The spray pump of a crop drone needs a base beside the tank. Datum: the pump's centre, x towards the tank, y across.

- Pump: 0.46 kg, on four rubber feet with M4 screws at x = ±35, y = ±22.
- Two 12 mm tubes run along x at y = ±41 and must not be drilled. Bought clips on them offer flat tabs, 1.5 mm above the tubes' tops, with M3 holes at x = −47 and 63, y = ±28.
- The tank's side is at x = 78.
- Joints on the tubes start at x = −55 and are 24 mm wide. A 16 mm rail crosses through them, its near side at x = −73.
- Landing shock of 3 g, pump vibration, leaked chemical.
- 200 a year.

At 3 g the pump presses with 0.46 x 9.81 x 3 = 14 N, so a thin flat sheet is enough. I use 2 mm phenolic laminate. It is light, doesn't corrode, and at 200 a year a router cuts outline and holes in one setting without a tool to pay for.

The main part runs from x = −53 to 71 and is 100 mm wide. That covers all eight holes and both tubes, stops 2 mm short of the joints and leaves 7 mm to the tank. A tongue 56 mm wide runs on between the joints to x = −69, with 1 mm clear on each side.

The clip holes are 3.4 mm and the pump holes 4.5 mm, which gives the screws a little room to find their places. All outline corners, inner ones too, have a 4 mm radius, so an ordinary cutter can follow them and no sharp notch is left to crack under vibration.

CAD program (build123d, mm):

```python
"""Pump plate. x = 0 is the drone's middle, so the pump's centre is at x = PUMP_X."""

from functools import cache
from build123d import *

CLEAR = {3: 3.4, 4: 4.5, 5: 5.5}
THIN_PLATE = 2
CROSS_Y = 41
TEE_RUN = 24
PUMP_X = -185
PUMP_FEET = [(x, y) for x in (35, -35) for y in (22, -22)]
PUMP_PLATE_X, PUMP_PLATE_W = (-254, -238, -114), 100
CLIP_X = (-232, -122)
CLIP_REACH = 13
PLATE_SCREWS = [(x, s * (CROSS_Y - CLIP_REACH)) for s in (1, -1) for x in CLIP_X]


def flat(sketch, thickness):
    with BuildPart() as piece:
        extrude(sketch, amount=thickness, dir=(0, 0, 1))
    return piece.part


def holed(outline, holes):
    """A plate's sketch; holes are (diameter, places)."""
    with BuildSketch() as sketch:
        add(outline)
        for d, places in holes:
            with Locations(*places):
                Circle(d / 2, mode=Mode.SUBTRACT)
    return sketch.sketch


@cache
def make_pump_plate():
    tongue, left, right = PUMP_PLATE_X
    with BuildSketch() as sketch:
        with Locations(((left + right) / 2, 0)):
            Rectangle(right - left, PUMP_PLATE_W)
        with Locations((left, 0)):
            Rectangle(2 * (left - tongue), 2 * CROSS_Y - TEE_RUN - 2)
        fillet(sketch.vertices(), 4)
    return flat(holed(sketch.sketch, [(CLEAR[3], PLATE_SCREWS), (CLEAR[4], [(PUMP_X + x, y) for x, y in PUMP_FEET])]), THIN_PLATE)


result = make_pump_plate()
```
